Winding leads in a servo motor run through a 3 mm aluminium wall to connectors that can be swivelled, and something must stop that twist and pull from reaching their soldered ends; 20,000 a year are needed. The opening is a curved slot with round ends, 7.5 mm wide, its centreline 28 mm from the motor's axis over 26 degrees, and it narrows rearward by 5 degrees a side. Up to three 1.5 mm PTFE-covered leads pass at −8, 0 and 8 degrees from its middle; they are pulled rearward, next to a hot winding.

Slippery PTFE leads need a steady squeeze, and the place is hot, so the grommet is moulded in silicone. Its three holes are 1.1 mm for 1.5 mm leads, 3.9 mm apart. Holes of 1.4 mm would squeeze too lightly: about 0.12 MPa on 24 mm² of PTFE, at a friction of 0.15, holds each lead with only 0.4 N, and a moulded silicone hole can vary by 0.1 mm, which takes it all. At 1.1 mm the squeeze is about 0.6 MPa, which gives about 2 N, and still 1.5 N where a hole comes out at 1.2 mm. The leads are drawn through wetted with alcohol, before their contacts are crimped on. They also need some 5 mm of slack behind the wall, so that a turning connector never draws them tight; that is asked of the leads' designer.

The body copies the slot with its 5 degree taper, so it fills the slot from face to face. A rearward pull can't wedge it tighter, since it already rests on the wall in front. A lip 1 mm thick stands 0.8 mm over the edge in front and takes that pull. The rear lip has only to keep the grommet from falling back out; at 0.3 mm beyond the slot's front outline it squeezes through the opening from the front, and also strips out of a simple two-part mould.

The part in build123d (millimetres):

```python
"""Lead grommet. It grips up to three leads in their window, so that the swivel doesn't pull on their ends."""

import math
from build123d import *

PLATE_T = 3
WINDOW_R = 28
WINDOW_WIDE = 7.5
WINDOW_ARC = 26
LEAD_D = 1.5
LEAD_WAYS, LEAD_GRIP, GROMMET_LIPS = (-8, 0, 8), 0.4, (0.8, 0.3)  # degrees from a window's middle; a moulded hole varies by 0.1, so the grip is well over that; the front lip takes the pull


def polar(radius, angle):
    return radius * math.cos(math.radians(angle)), radius * math.sin(math.radians(angle))


def level(z):
    return Plane.XY.offset(z)


def window(angle, grow=0, z=0):
    with BuildSketch(level(z)) as plan:
        SlotArc(Edge.make_circle(WINDOW_R, start_angle=angle - WINDOW_ARC / 2, end_angle=angle + WINDOW_ARC / 2), WINDOW_WIDE + 2 * grow)
    return plan.sketch


with BuildPart() as grommet:
    extrude(window(0), amount=-PLATE_T, taper=5)
    for z, lip in zip((0, -PLATE_T - 1), GROMMET_LIPS):
        extrude(window(0, lip, z), amount=1)
    with Locations([polar(WINDOW_R, angle) for angle in LEAD_WAYS]):
        Hole((LEAD_D - LEAD_GRIP) / 2)

result = grommet.part
```
